- Lever of a pallet truck's lift linkage. Two work side by side in each fork; as the fork's heel rises, they swing 60° and pull a rod.
- Datum: the heel pin, with y toward the fork tips and z up, forks lowered.
- At (0, 0): a pressed-in bush, 25 mm outside, 14.5 long.
- At (-99.6, 57.5): the 20 mm pin of the chassis pivot.
- At (32.1, 11.1): the 20 mm pin of the rod.
- At (-45.0, 26.0): a 45 mm tube that ties all four levers together.
- Keeper plates hold both 20 mm pins, each by an M5 screw: at (17.2, 32.4) and (-77.1, 44.5).
- Load: the rod pulls toward the tips with 38 kN a fork at pick-up, 19 kN a lever, at every lift.
- The floor is 43 below the datum; keep 20 clear of it.
- 800 a year.

Nearly all the force passes between two holes only 34 mm apart, the heel's and the rod's. The plate there decides the part. I use 15 mm S355, which also suits the length of the bush.

A boss of radius 20 round the rod's pin leaves 10 mm on each side of the hole: 19,000 / (2 x 10 x 15) = 63 MPa. Round the bush the same radius leaves 7.5 mm at the thinnest, or 84 MPa. Both are modest for a load that comes with every lift. The heel boss ends 23 above the floor.

The outline is drawn taut round the bosses and swells to a radius of 36 at the tube, so that the weld has plate all round it. The tube's hole is 0.4 larger than the tube, for easy assembly.

Laser cutting gives the outline and undersized pilots. The pin and bush seats are reamed in line after welding, because the tube's welds would pull finished bores askew.

The model, in OpenSCAD:

```openscad
// Rocker lever.

$fn = 96;

LEVER_T = 15;
LIFT = 115;
LINK = 115;
SWING = asin(LIFT / 2 / LINK);
ROCKER_CRANK = [34, 19];  // radius, angle
TUBE_AT = 52;
HEEL_BOSS = 20;
END_BOSS = 18;
ROCKER_TUBE_D = 45;
PIN_D = 20;
KEEPER_REACH = 26;
SLEEVE_D = 25;

function polar(radius, angle, centre = [0, 0]) =
    centre + radius * [cos(angle), sin(angle)];

// A boss [x, y, radius] at a point.
function boss(at, r) = [at[0], at[1], r];

// Direction from the boss centres to the tangent that runs from boss a to boss b.
function out(a, b) =
    let (d = [b[0] - a[0], b[1] - a[1]])
    atan2(d[1], d[0]) - acos((a[2] - b[2]) / norm(d));

// The taut outline round bosses [x, y, radius], listed anticlockwise.
module lever(bosses) {
    n = len(bosses);
    polygon([
        for (i = [0 : n - 1])
            let (
                b = bosses[i],
                before = out(bosses[(i + n - 1) % n], b),
                after = out(b, bosses[(i + 1) % n]),
                sweep = ((after - before) % 360 + 360) % 360,
                steps = ceil(sweep / 360 * $fn)
            )
            for (k = [0 : steps])
                polar(b[2], before + sweep * k / steps, [b[0], b[1]])
    ]);
}

// Round holes.
module holes(diameter, points) {
    for (p = points)
        translate(p) circle(d = diameter);
}

ROCKER_TUBE_AT = polar(TUBE_AT, 180 - SWING);
LINK_END = polar(LINK, 180 - SWING);
crank = polar(ROCKER_CRANK[0], ROCKER_CRANK[1]);

// from each short pin to its keeper's screw
KEEPER_SCREWS = [
    polar(KEEPER_REACH, 125, crank),
    polar(KEEPER_REACH, -SWING, LINK_END)
];

rotate([90, 0, 90])
    linear_extrude(height = LEVER_T, center = true)
        difference() {
            lever([
                boss([0, 0], HEEL_BOSS),
                boss(crank, END_BOSS + 2),
                boss(polar(TUBE_AT / 2, 120), 40),
                boss(LINK_END, 22),
                boss(ROCKER_TUBE_AT, 36)
            ]);
            holes(SLEEVE_D, [[0, 0]]);
            holes(PIN_D, [crank, LINK_END]);
            holes(5, KEEPER_SCREWS);
            holes(ROCKER_TUBE_D + 0.4, [ROCKER_TUBE_AT]);
        }
```
